Three of these planet gears turn the output of a servo actuator; that makes 1,200 a year.

Each meshes with an 18-tooth sun and a fixed 108-tooth ring, both module 0.8 with a 20° pressure angle, on the actuator's axis. The planet's own axis lies 25.2 mm from it. It runs on a needle cage 10 × 13 × 16 mm over a hardened 10 mm pin, between two thrust washers 10 × 16 × 1.5 mm.

Planet and washers go sideways into a carrier window 20.2 mm high and 41 mm wide, before the pin is pushed through. Allow 0.1 mm of end play on each side.

At peak load each mesh carries 1.9 kN, in either direction. The planet turns on its pin at up to 235 rpm, in oil. Play at each mesh should be about 0.006 mm, since the actuator's backlash depends on it.

Between an 18-tooth sun and a 108-tooth ring, the planet has (108 - 18)/2 = 45 teeth and is 37.6 mm across.

The window allows only 17 mm of tooth width if both washers lie on flat faces. I sink each washer 0.5 mm into a 16.2 mm recess, which gives 18 mm. The recesses also keep the washers centred while the gear slides in.

The bore is the needles' outer raceway, 13 mm wide and ground after hardening. That calls for a case-hardening steel, 16MnCr5. A single carburising would give the teeth as deep a case as the bore, so there are two. The blank is turned, carburised in its bore alone, with stop-off paint on the rest, and cooled slowly. Then it is hobbed, carburised all over and quenched. After grinding, the bore keeps 0.35 mm of case, while the small teeth keep 0.2 mm so that their cores stay tough.

The drawn teeth are 0.003 mm thin, half of the play at a mesh. The quench warps the teeth by more than that play, so their flanks are ground afterwards, true to the bore. The hob leaves stock for this and allows for growth in the quench, and planets are matched in sets.

CAD program (FreeCAD, mm):

```python
"""Output planet."""

import math
import FreeCAD as App
import Part
from FreeCAD import Vector

EDGE = 0.3
PRESSURE_ANGLE = 20
OUT_MODULE = 0.8
OUT_PLANET_Z = 45
OUT_WIDTH = 18
THINNING = 0.003  # off the thickness of each tooth
OUT_NEEDLES = (10, 13, 16, 16)  # K 10 x 13 x 16: pin, bore, length, needles
WASHER_RECESS_D, WASHER_SUNK = 16.2, 0.5  # in each face of an output planet, which carries its washers into the window
OUT_PLANET_D = OUT_MODULE * (OUT_PLANET_Z + 2)
OUT_PLANET_OUTSIDE = [(OUT_PLANET_D, 0, 0.5), (OUT_PLANET_D, OUT_WIDTH, 0.5)]
OUT_PLANET_INSIDE = [(WASHER_RECESS_D, 0, 0.1), (WASHER_RECESS_D, WASHER_SUNK), (OUT_NEEDLES[1], WASHER_SUNK, EDGE),
                     (OUT_NEEDLES[1], OUT_WIDTH - WASHER_SUNK, EDGE), (WASHER_RECESS_D, OUT_WIDTH - WASHER_SUNK), (WASHER_RECESS_D, OUT_WIDTH, 0.1)]


def polar(r, angle):
    return Vector(r * math.cos(math.radians(angle)), r * math.sin(math.radians(angle)), 0)


def chamfered(rows):
    """The corners of a closed turned outline, with its chamfers cut."""
    points = [Vector(row[0] / 2, 0, row[1]) for row in rows]
    corners = []
    for k, row in enumerate(rows):
        sides = (points[k - 1], points[(k + 1) % len(rows)])
        corners += [points[k] + (side - points[k]).normalize() * row[2] for side in sides] if len(row) > 2 else [points[k]]
    return corners


def half_section(outside, inside):
    """The face that a turned piece is revolved from."""
    corners = chamfered(outside + inside[::-1])
    return Part.Face(Part.makePolygon(corners + corners[:1]))


def flank(module, teeth, thinning, inner, outer, steps=4):
    """Polar points (radius, degrees from the tooth's middle) up an involute flank."""
    alpha = math.radians(PRESSURE_ANGLE)
    base = module * teeth / 2 * math.cos(alpha)
    half = (math.pi / 2 - thinning / module) / teeth + math.tan(alpha) - alpha
    low, high = (math.sqrt((r / base) ** 2 - 1) for r in (inner, outer))
    rolls = [low + (high - low) * k / steps for k in range(steps + 1)]
    return [(base * math.hypot(1, t), math.degrees(half - t + math.atan(t))) for t in rolls]


def spline(points):
    curve = Part.BSplineCurve()
    curve.interpolate(points)
    return curve.toShape()


def gear_outline(module, teeth, thinning, inner, outer):
    """The face of an involute gear with a tooth at +x, between two radii."""
    side, step = flank(module, teeth, thinning, inner, outer), 360 / teeth
    edges = []
    for k in range(teeth):
        up, down = ([polar(r, k * step + way * a) for r, a in side] for way in (-1, 1))
        next_foot = polar(inner, (k + 1) * step - side[0][1])
        edges += [spline(up), Part.Arc(up[-1], polar(outer, k * step), down[-1]).toShape(), spline(down[::-1]),
                  Part.Arc(down[0], polar(inner, (k + 0.5) * step), next_foot).toShape()]
    return Part.Face(Part.Wire(edges))


def spur_teeth(module, teeth, thinning=THINNING):
    """Outer teeth, drawn a little past the blank's diameter, which trims them."""
    return gear_outline(module, teeth, thinning, module * (teeth / 2 - 1.25), module * (teeth / 2 + 1.1))


blank = half_section(OUT_PLANET_OUTSIDE, OUT_PLANET_INSIDE).revolve(Vector(0, 0, 0), Vector(0, 0, 1), 360)
blank = blank.rotated(Vector(0, 0, 0), Vector(0, 0, 1), 180 / OUT_PLANET_Z)  # its seam falls between two teeth
planet = blank.common(spur_teeth(OUT_MODULE, OUT_PLANET_Z).extrude(Vector(0, 0, OUT_WIDTH)))

result = planet
Part.show(result)
```
